- Right half of the gearbox that swings a toy tank's arms; a cover closes it at the split plane.
- Datum: cross shaft's axis in the split plane; x to the tail, y up, depth to the right, mm.
- Clutch gear on the shaft: 23.5 across, its hub 6.15 across at the gear and 5.9 where it runs out through the side. A 12 mm shim at depth 8.7 to 9.2 takes 14 N of spring.
- Worm wheel: 19 across, on a fixed 2 mm pin 20 long, half of it in each side, at x 13.75, y 0. Its end face is at depth 1.5. Tooth load when the clutch slips: 11 N.
- Motor: axis y 12, front face x 22.6, 25 long, 20.1 wide, 15.1 high, front boss 6.15 across; at the tail a boss 10 across and 2 long, and solder tabs. Worm thrust 3 N.
- Screws: three 2.3 mm tapping screws, 18 long, come through the cover and reach depth 6.7, at x 9.5, y -11.6; x 6.5, y 13.6; and x 28.5, y -2.8.
- Room in the hull: depth 11.4, y -14.7 to 20.8, x up to 51.
- Greased, indoors. 100,000 a year.

Splitting the box through the motor's axis lets the whole train be laid in from one side, and each half pulls straight off its mould, with one screw boss and one rib trimmed as told below. ABS is enough for tooth loads of 11 N.

The outline wraps the clutch gear, worm wheel and motor like a belt, with 1.1 mm walls, and is 11.3 mm deep, which just fits the hull. A boss ends at depth 1.65, 0.15 mm from the worm wheel, and holds the pin in a blind 2.02 mm bore. A second boss at depth 9.2 backs the shim, and its bore of 6.2 mm is the clutch hub's bearing.

A rib in front of the motor takes the worm's forward thrust and is notched for the front boss. At the tail an opening lets the rear boss and the solder tabs out; its edges lean 3.5 degrees, because the mould's halves shut on each other there. Most floor corners are rounded to 0.6 mm, but not the motor's bay: the can's rims reach into the corners at its two ends. Its long corners, which the can's round sides leave free, are sharp too, and could be rounded. Three screws enter from the cover.

The screw boss at x 9.5, y -11.6 and the rib under the motor are cut off inside the outer wall, 0.3 mm under its face, so that the wall stays smooth. Left whole, the boss would break through from depth 6 to 10.4, by up to 0.09 mm, and leave an undercut of 0.05 mm. The rib would break through as well, with its corner at x 37.3, y -1.7, from depth 8.9 to 10.4, by up to 0.04 mm, and leave an undercut of 0.02 mm.

The model, in build123d:

```python
"""Swing case. z runs to the left, so depth is -z: the half is drawn toward +z and mirrored at the end."""

import math
from build123d import *

ADD = Mode.ADD
CUT = Mode.SUBTRACT
COMMON = Mode.INTERSECT
CENTRE = [(0, 0)]
CASE_WALL = 1.1
DRAFT, BORE_DRAFT = 1, 0.6
CORNER = 0.6
PILOT = 1.8
BOSS = 4.6
PIN_SEAT = 2.02
PIN_BOSS = 4.2
PIN_END = 0.3
SHUT_DRAFT = 3.5  # of a notch's edges, where a mould's halves shut on each other
FINE = 0.5
MOTOR_FLAT = 15.1
MOTOR_L = 25
MOTOR_NOSE = (6.15, 1.6)
CLUTCH_TEETH = 45
WORM_WHEEL_TEETH = (36, 10)
CROSS_HUB = 6
WORM_WHEEL_X = FINE * (CLUTCH_TEETH + WORM_WHEEL_TEETH[1]) / 2
WORM_PITCH_D = 6
WORM_Y = (FINE * WORM_WHEEL_TEETH[0] + WORM_PITCH_D) / 2
SWING_MOTOR_X, SWING_HALF, WORM_WHEEL_PIN_L = 22.6, 11.3, 20
SWING_SCREWS = [(9.5, -11.6), (6.5, 13.6), (28.5, -2.8)]
SHIM_Z = -9.2


def polar(r, angle, at=(0, 0)):
    return (at[0] + r * math.cos(math.radians(angle)), at[1] + r * math.sin(math.radians(angle)))


def bearing(a, b):
    return math.degrees(math.atan2(b[1] - a[1], b[0] - a[0]))


def sense(points):
    return math.copysign(1, sum(a[0] * b[1] - a[1] * b[0] for a, b in zip(points, points[1:] + points[:1])))


def polygon(points, r=0):
    with BuildSketch() as outline:
        Polygon(*points[:: int(sense(points))], align=None)
        if r:
            fillet(outline.vertices(), r)
    return outline.sketch


def rect(x0, x1, y0, y1, r=0):
    return polygon([(x0, y0), (x1, y0), (x1, y1), (x0, y1)], r)


def belt(circles, grow=0):
    """The outline that a belt takes round circles (x, y, r), given anticlockwise."""
    normals = [bearing(a, b) - math.degrees(math.acos((a[2] - b[2]) / math.dist(a[:2], b[:2]))) for a, b in zip(circles, circles[1:] + circles[:1])]
    with BuildSketch() as outline:
        with BuildLine():
            for k, (circle, following) in enumerate(zip(circles, circles[1:] + circles[:1])):
                start, sweep = normals[k - 1], (normals[k] - normals[k - 1]) % 360
                ThreePointArc(*[polar(circle[2] + grow, start + sweep * f, circle) for f in (0, 0.5, 1)])
                Line(polar(circle[2] + grow, normals[k], circle), polar(following[2] + grow, normals[k], following))
        make_face()
    return outline.sketch


def pad(outline, z0, z1, mode=ADD, draft=DRAFT):
    """A sketch drawn at z0 and extruded to z1, narrowing by its draft."""
    solid = extrude(outline, abs(z1 - z0), dir=(0, 0, 1), taper=draft, mode=Mode.PRIVATE)
    add((solid if (solid.center().Z > 0) == (z1 > z0) else solid.mirror(Plane.XY)).moved(Pos(0, 0, z0)), mode=mode)


def post(spots, d, z0, z1, mode=ADD, draft=BORE_DRAFT):
    """Round bosses or holes, d across at z0, narrowing toward z1."""
    height, stand = abs(z1 - z0), dict(rotation=(0 if z1 > z0 else 180, 0, 0), align=(Align.CENTER, Align.CENTER, Align.MIN), mode=mode)
    with Locations(*[(x, y, z0) for x, y in spots]):
        if draft:
            Cone(d / 2, d / 2 - height * math.tan(math.radians(draft)), height, **stand)
        else:
            Cylinder(d / 2, height, **stand)


def pilot(spots, z0, z1, d=PILOT):
    """Cored holes in which tapping screws form their threads."""
    post(spots, d + 0.04, z0, z1, CUT)
    post(spots, d + 0.6, z0, z0 + math.copysign(0.35, z1 - z0), CUT, 45)


def deep_hole(spots, d, z0, z1, lead=0):
    """Cored holes that are d across at z1, and open by their draft toward z0, with a lead-in there."""
    post(spots, d, z1, z0, CUT, -BORE_DRAFT)
    if lead:
        post(spots, d + 2 * lead + 2 * abs(z1 - z0) * math.tan(math.radians(BORE_DRAFT)), z0, z0 + math.copysign(lead + 0.1, z1 - z0), CUT, 45)


def lies(edge, spans):
    """Whether an edge lies within spans of x, y and z; one value stands for the plane there."""
    box = edge.bounding_box()
    reach = dict(x=(box.min.X, box.max.X), y=(box.min.Y, box.max.Y), z=(box.min.Z, box.max.Z))
    limits = {axis: sorted(span) if isinstance(span, tuple) else (span - 0.02, span + 0.02) for axis, span in spans.items()}
    return all(low <= reach[axis][0] and reach[axis][1] <= high for axis, (low, high) in limits.items())


def round_corners(r, *places, but=None):
    """Rounds the inside corners of 60 degrees or more that lie in these places, each given by its spans."""
    sides = {edge: [] for edge in edges() if any(lies(edge, place) for place in places) and not (but and lies(edge, but))}
    for face in faces():
        for edge in face.edges():
            if edge in sides:
                sides[edge].append((face.normal_at(edge @ 0.5), edge % 0.5))
    fillet([edge for edge, ((a, along), *others) in sides.items() if any(a.cross(b).dot(along) < 0 and a.dot(b) < 0.5 for b, _ in others)], r)


def rod(d, a, b):
    """A round bar from point a to point b."""
    return Solid.make_cylinder(d / 2, math.dist(a, b), Plane(a, z_dir=Vector(b) - Vector(a)))


def rib(x0, x1, y0, y1, free, root):
    """A rib of that size at its free edge, which thickens toward its root."""
    grow = abs(root - free) * math.tan(math.radians(BORE_DRAFT))
    (x0, x1), (y0, y1) = sorted((x0, x1)), sorted((y0, y1))
    pad(rect(x0 - grow, x1 + grow, y0 - grow, y1 + grow), root, free, draft=BORE_DRAFT)


SWING_TAIL = SWING_MOTOR_X + MOTOR_L + 0.1 + CASE_WALL
SWING_OUTLINE = [(0, 0, 13.4), (10, -11.2, 2.9), (17, -8, 3.2), (SWING_TAIL - 1.3, WORM_Y - 7.45, 1.3), (SWING_TAIL - 1.3, WORM_Y + 7.45, 1.3), (SWING_MOTOR_X - 1, WORM_Y + 6.75, 2), (6.3, 13.8, 2.8)]


def swing_notches():
    """The motor's front seat and the opening for its tail and tabs."""
    with BuildPart() as tail:
        pad(rect(SWING_TAIL - 2, SWING_TAIL + 1, WORM_Y - 7.4, WORM_Y + 5.4), 0, 7, draft=SHUT_DRAFT)
    return [rod(MOTOR_NOSE[0] + 0.1, (SWING_MOTOR_X - 2, WORM_Y, 0), (SWING_MOTOR_X + 1, WORM_Y, 0)), tail.part]


def swing_half(wheel_seat, clutch_seat):
    """One half, open toward z = 0; its bosses end at the given heights."""
    inner, wheel = SWING_HALF - CASE_WALL, [(WORM_WHEEL_X, 0)]
    pad(belt(SWING_OUTLINE), 0, SWING_HALF, draft=BORE_DRAFT)
    pad(belt(SWING_OUTLINE, -CASE_WALL), 0, inner, CUT, BORE_DRAFT)
    with BuildPart() as inside:
        rib(SWING_MOTOR_X - 1.3, SWING_MOTOR_X - 0.15, WORM_Y - 4.8, WORM_Y + 8, 0, inner + 0.2)
        rib(36, 37.2, -1.6, WORM_Y - MOTOR_FLAT / 2 - 0.15, 0, inner + 0.2)
        post(SWING_SCREWS, BOSS + 0.3, inner + 0.2, 0)
        pad(belt(SWING_OUTLINE, -0.3), 0, SWING_HALF, COMMON, BORE_DRAFT)  # ends them within the outer wall, which they would break through
    add(inside.part)
    post(wheel, PIN_BOSS + 0.2, inner + 0.2, wheel_seat)
    post(CENTRE, 8.8, inner + 0.2, clutch_seat)
    round_corners(CORNER, dict(z=inner), but=dict(x=(SWING_MOTOR_X - 0.5, SWING_TAIL), y=(-1.5, 2 * WORM_Y)))  # the rims of the motor's can reach into the corners at the ends of its bay
    deep_hole(wheel, PIN_SEAT, wheel_seat, (WORM_WHEEL_PIN_L + PIN_END) / 2, 0.4)
    post(CENTRE, CROSS_HUB + 0.2, clutch_seat, SWING_HALF, CUT, -BORE_DRAFT)
    add(swing_notches(), mode=CUT)


with BuildPart() as half:
    swing_half(1.65, -SHIM_Z)
    pilot(SWING_SCREWS, 0, 8)
    mirror(about=Plane.XY, mode=Mode.REPLACE)

result = half.part
```
